A 2.6 kg battery slides forward into a robot's base on to a plug-in socket, and a screwed door closes behind it. I need something between door and battery that keeps the plug home and takes up tolerances.

The door offers a flat land of 100 x 18 mm with 6 mm corners. With the door shut, the battery's flat rear face is 5.5 mm from it. Braking in reverse pushes the battery toward the door with about 5 N. The pad stays on the door when that is opened, a few times in the robot's life. Indoors, dry; 200 a year.

The gap varies with the door, the battery case and the socket, so the pad has to be soft: a hard block would either rattle or stop the door from closing. I cut it from 8 mm foam sheet with one self-adhesive face, which sticks it to the door's land. In the 5.5 mm gap it is squeezed by 2.5 mm, almost a third, so half a millimetre of error either way still leaves it pressing.

The pad is 96 x 14 mm, which leaves 2 mm of the land free all round for placing it by hand. Its area is about 1,330 mm², so holding 5 N takes about 4 kPa. With the gap half a millimetre too wide, the squeeze is only 2 mm, a quarter. The foam grade has to give more than 4 kPa there, also after years under load, which is to be tested. The corners have a 4 mm radius. A plain outline needs no tool: the laser cuts it straight from the sheet.

The part in build123d (millimetres):

```python
"""Battery pad."""

import math
from build123d import *

PAD = (96, 14)
PAD_T = 8


def outline(*corners):
    """A face through corners (u, v) or (u, v, radius)."""
    spots, ends, edges = [Vector(c[0], c[1]) for c in corners], [], []
    for k, (p, corner) in enumerate(zip(spots, corners)):
        r = corner[2] if len(corner) > 2 else 0
        a, b = (spots[k - 1] - p).normalized(), (spots[(k + 1) % len(spots)] - p).normalized()
        half = math.radians(a.get_angle(b)) / 2
        ends.append((p + a * (r / math.tan(half)), p + (a + b).normalized() * (r / math.sin(half) - r), p + b * (r / math.tan(half))) if r else (p,))
    for here, after in zip(ends, ends[1:] + ends[:1]):
        if len(here) == 3:
            edges.append(Edge.make_three_point_arc(*here))
        if (after[0] - here[-1]).length > 1e-6:
            edges.append(Edge.make_line(here[-1], after[0]))
    face = Face(Wire(edges))
    return face if face.normal_at().Z > 0 else -face


def rounded(size, r, centre=(0, 0), grow=0):
    w, h = size[0] / 2 + grow, size[1] / 2 + grow
    return outline(*[(centre[0] + a * w, centre[1] + b * h, r + grow) for a, b in ((1, -1), (1, 1), (-1, 1), (-1, -1))])


def plate(face, t, *cutouts):
    with BuildPart() as part:
        with BuildSketch():
            add(face)
            for faces in cutouts:
                add(faces, mode=Mode.SUBTRACT)
        extrude(amount=t)
    return part.part


result = plate(rounded(PAD, 4), PAD_T)
```
